- This part closes the top of a quadcopter's frame and braces its arms and legs.
- Datum: body centre, y aft, mm. M3 points mirrored about both axes: arm clamps (35, 100.1), (46, 81.1), (12.4, 87.1), (23.4, 68.1); leg brackets (43.4, 15); hanging posts (30.5, 34.5). A USB socket takes M2.5 at (43, 22) and (43, 38).
- An autopilot board, 70 x 56, floats below on soft mounts. Its connectors and leads rise through this level. The mounts' 7 mm heads, at (±30.5, ±23.5), lie 2.2 below and must be caught on the rebound.
- Fingers must reach motor plugs round (±26, ±49) and screws at (±29, ±60).
- Radios lie on top: 26 x 46 at y = -60, 17 x 22 at y = 82.
- In a hard landing each leg pushes inward with up to 830 N.
- Shell, inside: 88.5 from centre square to the arms, 48.5 to each flank as far as y = ±49; 8 mm posts at (±47, ±64).
- Leads drop past this level at nose and tail: a buzzer's at (0, -113.5), a button's at (9, 98), aerials' at (-9, 98) and (±11, 103).
- Yearly need: 200.

I need a stiff frame round a large hole. 7075-T6 sheet, 1.2 mm thick, is laser cut and anodised; no tool is needed for a complicated outline.

The opening over the autopilot is a cross, 72 x 40 mm laid over 54 x 66 mm. Leads pass round the board's edges, while the plate's four inner corners stay above the mounts' heads and stop them on the rebound. The legs' inward push has to travel round this opening, so its eight outer corners have a 4 mm radius against 2 mm on the outline. Notches in the flanks clear the shell's posts.

Four 28 x 23 mm windows give access to the motor plugs and the screws below. Smaller ones between the arm clamps save mass. Beside the opening a strip 11.5 mm wide remains on each flank to take the leg brackets' screws.

The model, in build123d:

```python
"""Upper plate."""

import math
from build123d import *

def sin(degrees):
    return math.sin(math.radians(degrees))


def cos(degrees):
    return math.cos(math.radians(degrees))


DIAGONAL = 450
MOTOR_XY = DIAGONAL / 2 * cos(45)
ARM_SWEEP = 30
ROTORS = {  # side in x, side in y, hand (1 is anticlockwise from above), blade angle at rest
    "front right": (-1, -1, 1, -30),
    "front left": (1, -1, -1, 37),
    "rear left": (1, 1, 1, -41),
    "rear right": (-1, 1, -1, 48),
}
M25_CLEAR = 2.9
CLAMPS_AT = (137, 163)
CLAMP_PITCH = 22
UPPER_T = 1.2
PLATE_HOLE, PLATE_R, CROSS_R, PLATE_FACET = 3.2, 2, 4, 86
NOSE_NOTCH, TAIL_NOTCH = (10, -105), (17, 92.5)  # room for buzzer, button and aerial leads
ROOT_WINDOW = (14, 26)
HAND_WINDOW, HAND_WINDOW_AT = (28, 23), (22, 51.5)  # over the motor plugs and the tray posts' screws
FACET = 90  # from the centre to the four faces that the arms pass through
WAIST_Y = 49
LEG_ANGLE, SKID_X, STRUT_L = 20, 110, 188
TEE_SEAT_Z = 8
LEG_SEAT_Z = -9
LEG_ROWS, LEG_ROW_Y = (-5.5, 3.5), 15  # rows of screws in each leg's socket; only the outer row comes up to this plate
LEG_SCREWS = [(x, y) for x in LEG_ROWS for y in (-LEG_ROW_Y, LEG_ROW_Y)]
LEG_L = TEE_SEAT_Z + STRUT_L - LEG_SEAT_Z
LEG_X = SKID_X - LEG_L * sin(LEG_ANGLE)
CONTROLLER = (70, 56)
CONTROLLER_GAP = 5
DAMPER_AT = (30.5, 23.5)
DAMPER_FLANGE = (7, 1.2)
RAIL_POST_Y = 34.5
USB_AT = (43, 30)
USB_SCREW_PITCH = 16


def corners(x, y):
    return [(sx * x, sy * y) for sx, sy, _, _ in ROTORS.values()]


RAIL_HOLES = corners(DAMPER_AT[0], RAIL_POST_Y)
USB_HOLES = [(USB_AT[0], USB_AT[1] + side * USB_SCREW_PITCH / 2) for side in (-1, 1)]
ARMS = [Location((sx * MOTOR_XY, sy * MOTOR_XY, 0), (0, 0, math.degrees(math.atan2(-sy * sin(ARM_SWEEP), -sx * cos(ARM_SWEEP))))) for sx, sy, _, _ in ROTORS.values()]
CLAMPS = [arm * Pos(at, 0, 0) for arm in ARMS for at in CLAMPS_AT]
CLAMP_HOLES = [tuple((clamp * Pos(0, side * CLAMP_PITCH / 2, 0)).position)[:2] for clamp in CLAMPS for side in (-1, 1)]
SOCKET_HOLES = [(side * (LEG_X + x), side * y) for side in (1, -1) for x, y in LEG_SCREWS]
WEB_HOLES = SOCKET_HOLES[2:4] + SOCKET_HOLES[6:8]


def facet_y(x, facet=FACET):
    return (facet - x * cos(ARM_SWEEP)) / sin(ARM_SWEEP)


def both_sides(half):
    return half + [(-x, y) for x, y in reversed(half)]


def plate_outline(waist):
    """The plate reaches out to the four outer clamps, and leaves room at nose and tail for the leads of buzzer, button and aerials."""
    nose, tail = -facet_y(34.5, PLATE_FACET), facet_y(38.5, PLATE_FACET)
    return [NOSE_NOTCH, (17, nose), (34.5, nose), *[(x, -y) for x, y in reversed(waist)], *waist, (38.5, tail), (30, tail), TAIL_NOTCH]


ROOTS = [arm * Pos(sum(CLAMPS_AT) / 2, 0, 0) for arm in ARMS]

ear, cross_x, cross_y = DAMPER_FLANGE[0] / 2, CONTROLLER[0] / 2 + 1, CONTROLLER[1] / 2 + CONTROLLER_GAP

def on_cross(v):
    return min(abs(abs(v.X) - cross_x), abs(abs(v.Y) - cross_y)) < 1e-4

with BuildPart() as plate:
    with BuildSketch() as flat:
        Polygon(*both_sides(plate_outline([(47.5, WAIST_Y), (41, 56), (41, 71), (51, 77), (51, facet_y(51, PLATE_FACET))])), align=None)
        Rectangle(2 * cross_x, 2 * (DAMPER_AT[1] - ear), mode=Mode.SUBTRACT)  # the corners of this cross catch the dampers' rubber heads on the rebound
        Rectangle(2 * (DAMPER_AT[0] - ear), 2 * cross_y, mode=Mode.SUBTRACT)
        fillet([v for v in flat.vertices() if not on_cross(v)], PLATE_R)
        fillet([v for v in flat.vertices() if on_cross(v)], CROSS_R)  # the legs' thrust passes round these corners
        for places, d in ((CLAMP_HOLES + WEB_HOLES + RAIL_HOLES, PLATE_HOLE), (USB_HOLES, M25_CLEAR)):
            with Locations(*places):
                Circle(d / 2, mode=Mode.SUBTRACT)
        with Locations(*corners(*HAND_WINDOW_AT)):
            RectangleRounded(*HAND_WINDOW, 5, mode=Mode.SUBTRACT)
        with Locations(*ROOTS):
            RectangleRounded(*ROOT_WINDOW, 4, mode=Mode.SUBTRACT)
    extrude(amount=UPPER_T)

result = plate.part
```
